The hatch is the lid over a drone's autopilot, and the battery's rails stand on it. Origin: the aircraft's centre, nose towards -y.

- Below: a frame of 192 x 178 mm outside with a 2.5 mm wall. M4 screws come down through the lid and the frame's lugs at (±102, ±50).
- Above: two rails 14 mm wide, centred on x ±90, from y -88 to 108. Each has M3 threads from below at x ±92.5 and y -68, 0 and 78.
- Between the rails, the battery's runners pass 0.4 mm above the lid.
- In front, two connector towers begin at y -93.

The battery weighs 4.6 kg, so a 3 g landing presses with 135 N, shared by the rails. Every 100 g saved lengthens the flight. Sixty a year, for dry outdoor use.

The rails stand almost over the frame's walls, so the 135 N goes nearly straight down and the lid hardly bends. That allows a light sheet: 2.5 mm phenolic laminate at about 1.4 g/cm³ weighs some 125 g, where aluminium of the same thickness would weigh 240 g. The outline and holes are routed from flat sheet.

The plate is 194 x 180 mm, 1 mm over the frame all round, and its front edge at y -90 stays 3 mm clear of the towers. Four rounded ears carry the 4.5 mm holes at x ±102 and reach x ±107.

The six rail screws come from below. Their heads lie partly over the frame's wall, so the holes are countersunk on the underside and the lid still sits flat. The top has nothing standing on it between the rails, where the runners pass.

The part in CadQuery (millimetres):

```python
"""Hatch."""

import cadquery as cq

PLATE_T = 2.5
HOOD_X = 96
HOOD_Y = 89
RAIL_X = 90
RAIL_LIP = 5
RAIL_HOLES = (-68, 0, 78)
STRUT_Y = 50
LEG_HOLE_X = 102
CLEAR = {3: 3.4, 4: 4.5}


def both_sides(points):
    return [(s * x, s * y) for s in (1, -1) for x, y in points]


def sink(work, m):
    """A clearance hole for an ISO 10642 head."""
    return work.cskHole(CLEAR[m], 2 * 1.12 * m, 90)


HOOD_SPOTS = both_sides([(LEG_HOLE_X, -STRUT_Y), (LEG_HOLE_X, STRUT_Y)])
RAIL_SPOTS = [(s * (RAIL_X + RAIL_LIP / 2), y) for s in (-1, 1) for y in RAIL_HOLES]

ears = (
    cq.Workplane("XY")
    .pushPoints([(x - 3 * x / abs(x), y) for x, y in HOOD_SPOTS])
    .slot2D(6 + 10, 10)
    .extrude(PLATE_T)
)

hatch = (
    cq.Workplane("XY")
    .box(2 * HOOD_X + 2, 2 * HOOD_Y + 2, PLATE_T, centered=(True, True, False))
    .edges("|Z")
    .fillet(6)
    .union(ears)
)
hatch = (
    hatch.edges("|Z")
    .filter(lambda e: abs(abs(e.Center().x) - HOOD_X - 1) < 0.01 and abs(e.Center().y) < HOOD_Y - 10)
    .fillet(2.5)
)
hatch = (
    hatch.faces(">Z")
    .workplane(origin=(0, 0, PLATE_T))
    .pushPoints(HOOD_SPOTS)
    .hole(CLEAR[4])
)

# seen from below, y runs the other way
under = hatch.faces("<Z").workplane(origin=(0, 0, 0))
hatch = sink(under.pushPoints([(x, -y) for x, y in RAIL_SPOTS]), 3)

result = hatch
```
